- Holds the upper end of a tank's drain hose on the machine's outside. The user lifts the hose out to empty the tank.
- It sits in an upright groove with a round floor of 28 mm radius. Datum: a point on the groove's floor; heights upward.
- One M6 threaded insert lies in the floor, 48 mm below the datum. The screw is 16 mm long, with a 12 mm washer.
- The hose is 38 mm across. It ends in a soft cuff of 44 mm with a 50 mm shoulder, which must rest 30 mm above the datum. The hose's axis is 35 mm off the floor.
- The hose goes in and out toward the machine's rear.
- It may stand 110 mm off the floor.
- Hanging weight: under 2 kg, about 20 N, plus hand tugs.
- Splashes of dirty water. 300 a year.

Round foot, open clip and loop in one piece would need a mould with slides. At 300 a year I sinter it from PA12, which is tough and needs no tool.

The foot is 30 mm wide and follows the groove's curve, so one screw is enough: the groove stops it turning. A 13 mm counterbore sinks the washer and leaves 5 mm of plastic under it.

The clip is a ring with a 44.4 mm bore, a 4 mm wall and 46 mm of length. Its gap to the rear is 38 mm. The hose passes through it, but the 44 mm cuff does not, so the user lifts the cuff up and then takes the hose out sideways. The shoulder rests on the ring's top and carries the weight. A loop, 10 mm thick, stands outside the ring and reaches 96 mm off the floor.

The model, in FreeCAD:

```python
"""Drain hook. A clip, open to the rear, in which the drain hose hangs by its cuff; and a loop outside it.
Its origin is the datum on the groove's floor: y runs up, z off the floor, x to the machine's rear."""

import math
import FreeCAD as App
import Part
from FreeCAD import Vector

GROOVE_R = 28
DRAIN_HOSE = 38
HOOK_SCREW = -48
DRAIN_OFF = 35
HOOK_SPAN = (-16, 30)
CUFF_D = 44
Y = Vector(0, 1, 0)


def outline(corners, x=0):
    """A face across x, through corners (y, z) or (y, z, radius)."""
    points = [Vector(x, c[0], c[1]) for c in corners]
    arcs, ends = [], []
    for k, point in enumerate(points):
        radius = corners[k][2] if corners[k][2:] else 0
        if not radius:
            arcs.append(None)
            ends.append((point, point))
            continue
        before = (points[k - 1] - point).normalize()
        after = (points[(k + 1) % len(points)] - point).normalize()
        half = before.getAngle(after) / 2
        run = radius / math.tan(half)
        start, end = point + before * run, point + after * run
        middle = point + (before + after).normalize() * (radius / math.sin(half) - radius)
        arcs.append(Part.Arc(start, middle, end).toShape())
        ends.append((start, end))
    edges = []
    for k, arc in enumerate(arcs):
        if arc:
            edges.append(arc)
        edges.append(Part.LineSegment(ends[k][1], ends[(k + 1) % len(ends)][0]).toShape())
    return Part.Face(Part.Wire(edges))


def groove_foot(low, high, screw, wide=22, thick=5):
    """A strip that lies on a hose groove's floor, with its screw hole."""
    foot = Part.makeCylinder(GROOVE_R, high - low, Vector(0, low, GROOVE_R), Y)
    foot = foot.common(Part.makeBox(wide, high - low, 2 * thick, Vector(-wide / 2, low, -thick)))
    hole = Part.makeCylinder(6.6 / 2, 8, Vector(0, screw, -1))
    head = Part.makeCylinder(13 / 2, 6, Vector(0, screw, 5))
    return foot.cut(hole.fuse(head))


(low, high), bore = HOOK_SPAN, CUFF_D / 2 + 0.2
foot = groove_foot(HOOK_SCREW - 10, high, HOOK_SCREW, 30, 10)

loop = outline([(low, DRAIN_OFF), (low, 60, 30), (8, 96, 12), (high, 96, 12), (high, DRAIN_OFF)], -5).extrude(Vector(10, 0, 0))
window = outline([(-6, 58, 3), (12, 87, 4), (21, 87, 4), (21, 58, 3)], -5).extrude(Vector(10, 0, 0))
loop = loop.cut(window)

clip = Part.makeCylinder(bore + 4, high - low, Vector(0, low, DRAIN_OFF), Y)
hook = foot.multiFuse([loop, clip]).removeSplitter()

hook = hook.cut(Part.makeCylinder(bore, high - low, Vector(0, low, DRAIN_OFF), Y))
hook = hook.cut(Part.makeBox(CUFF_D, high - low, DRAIN_HOSE, Vector(0, low, DRAIN_OFF - DRAIN_HOSE / 2)))  # the hose passes here

result = hook.removeSplitter()
Part.show(result)
```
